Sloping left side of a pallet truck's frame head. It ties the hood that sits on the lifting ram to the left fork.

Datum: steering axis, at the height of the forks' top; x to the right, y to the rear, z up.

- Fork: its flat top carries the foot, inner face at x = −245.
- Hood: side wall at x = −33, from z = 290 up; the side reaches it at a slope of 56°.
- Heel plate: closes the rear. Its rear face runs from y = 200 at the foot and leans forward 14°.
- Rocker shaft's boss: 38 mm, along x, at y = 149, z = 47, passes through.
- Up to z = 63, everything inboard of x = −184 belongs to the moving rocker.
- Load: the ram pushes the hood up at y = 0 with 27.5 kN, shared with a mirrored right side.
- Indoors, floor washed weekly.
- 400 a year.

The ram pushes ahead of the foot, so this plate is bent as well as pulled. Just above the shaft's boss the web is about 90 mm deep. Its half of the push, 13.8 kN, runs along the slope as 13.8 kN / sin 56° = 16.6 kN. If the web were alone at 6 mm thick, it would see 16.6 kN × 138 mm / 8,100 mm³ = 283 MPa from bending and 16.6 kN / 540 mm² = 31 MPa from the pull, together some 314 MPa at the front edge. Level with the hood's underside the web is only 67.6 mm deep, with its middle 94 mm behind the push: 16.6 kN × 94 mm / 4,570 mm³ + 16.6 kN / 406 mm² = 382 MPa. S355 yields at 355 MPa, so the web alone would not bear that. The 21 mm flange on the front edge makes the section there 496 mm², with its middle 88 mm behind the push and a modulus of 7,960 mm³ at the front edge and 5,700 mm³ at the rear. So the front edge sees 16.6 kN × 88 mm / 7,960 mm³ + 16.6 kN / 496 mm² = 217 MPa of tension, and the rear edge 16.6 kN × 88 mm / 5,700 mm³ − 16.6 kN / 496 mm² = 223 MPa of compression, which S355 bears. The heel plate welded along the rear edge keeps the side from bending sideways, and lowers both.

The front edge is the free one, so I fold it inward into a flange 21 mm deep, with an inside radius of 8. At the foot the flange widens into a gusset that reaches 50 mm inboard, to x = −195, clear of the rocker. The front edge leans forward 7° as it rises, toward the hood.

The boss passes through a sloping plate, so its hole is a slot, 50 × 38.4 mm. Laser cutting gives the slot and the slanted edges in one step, and a single fold on the brake makes the flange. For 6 mm sheet and that radius the brake's die is about 50 mm wide, and a flange under some 35 mm slips into it. So above the gusset the blank's flange is left 40 mm deep, and its lip is cut back to 21 mm after the fold. It is welded in and painted with the frame.

The model, in CadQuery:

```python
"""Side left."""

import math
import cadquery as cq


def sin(a): return math.sin(math.radians(a))


def cos(a): return math.cos(math.radians(a))


def tan(a): return math.tan(math.radians(a))


LOWERED = 85
LIFT = 35
TOP = LOWERED + LIFT
HEEL_Y = 200
SLOPE, SIDE_X, SIDE_T, SIDE_R, SIDE_MEETS = 56, 245, 6, 8, 25  # SIDE_X: inner face at the foot; SIDE_MEETS: how far up the hood
SIDE_FRONT, FRONT_LEAN, SIDE_FLANGE, GUSSET = 103, 7, 21, 50
HEEL_LEAN = 14
HOOD_R = 34
DRAFT = 1.5
SHAFT_Y = 149
SHAFT_Z = 167
BOSS_D = 38


def skin(block, directions, trim):
    """The middle faces of a formed sheet: the block's outermost faces and the bend between them, trimmed by a solid."""
    faces = block.faces("%CYLINDER").vals()
    for direction in directions:
        faces += block.faces(cq.selectors.DirectionMinMaxSelector(direction)).vals()
    return [part for face in faces for part in face.intersect(trim.val()).Faces()]


def make_side(side):
    """Origin: on the steering axis, level with the forks' top."""
    middle = SIDE_X + SIDE_T / 2 / sin(SLOPE)  # where the middle of the web would meet the forks
    up, out = cq.Vector(-cos(SLOPE), 0, sin(SLOPE)), cq.Vector(sin(SLOPE), 0, cos(SLOPE))
    along = up * cos(FRONT_LEAN) - cq.Vector(0, sin(FRONT_LEAN), 0)
    back = up * sin(FRONT_LEAN) + cq.Vector(0, cos(FRONT_LEAN), 0)
    foot = SIDE_T / 2 * cos(SLOPE)
    head = HOOD_R - SIDE_MEETS * tan(DRAFT) + SIDE_T / 2 * sin(SLOPE)
    lip = SIDE_X - (SIDE_FLANGE - SIDE_T) / sin(SLOPE)
    corner = (SIDE_X - GUSSET, (lip - SIDE_X + GUSSET) * tan(SLOPE))

    trim = (
        cq.Workplane("XZ")
        .polyline([
            (middle + 20, foot),
            (SIDE_X - GUSSET, foot),
            corner,
            (head, (lip - head) * tan(SLOPE)),
            (head, 400),
            (middle + 20, 400),
        ])
        .close()
        .extrude(300, both=True)
        .edges(cq.selectors.NearestToPointSelector((corner[0], 0, corner[1])))
        .fillet(10)
    )
    heel = (
        cq.Workplane("YZ")
        .polyline([(0, 0), (HEEL_Y, 0), (HEEL_Y - 400 * tan(HEEL_LEAN), 400), (0, 400)])
        .close()
        .extrude(300, both=True)
    )
    trim = trim.intersect(heel)

    profile = cq.Plane(
        origin=cq.Vector(middle, SIDE_FRONT + SIDE_T / 2, 0) + along * 200,
        xDir=back,
        normal=along,
    )
    bend = SIDE_R + SIDE_T / 2
    block = (
        cq.Workplane(profile)
        .moveTo(200, 0)
        .lineTo(bend, 0)
        .tangentArcPoint((0, bend), relative=False)
        .lineTo(0, 80)
        .lineTo(200, 80)
        .close()
        .extrude(400, both=True)
    )
    sheets = [
        face.thicken(t)
        for face in skin(block, (out, back * -1), trim)
        for t in (SIDE_T / 2, -SIDE_T / 2)
    ]
    member = cq.Workplane(obj=sheets[0].fuse(*sheets[1:]).clean())

    shaft = cq.Plane(
        origin=(middle - (SHAFT_Z - TOP) / tan(SLOPE), SHAFT_Y, SHAFT_Z - TOP),
        xDir=up,
        normal=out,
    )
    slot = (
        cq.Workplane(shaft)
        .slot2D(BOSS_D / sin(SLOPE) + SIDE_T / tan(SLOPE) + 0.2, BOSS_D + 0.4)
        .extrude(SIDE_T, both=True)
    )
    member = member.cut(slot)
    if side < 0:
        member = member.mirror("YZ")
    return member


result = make_side(-1)
```
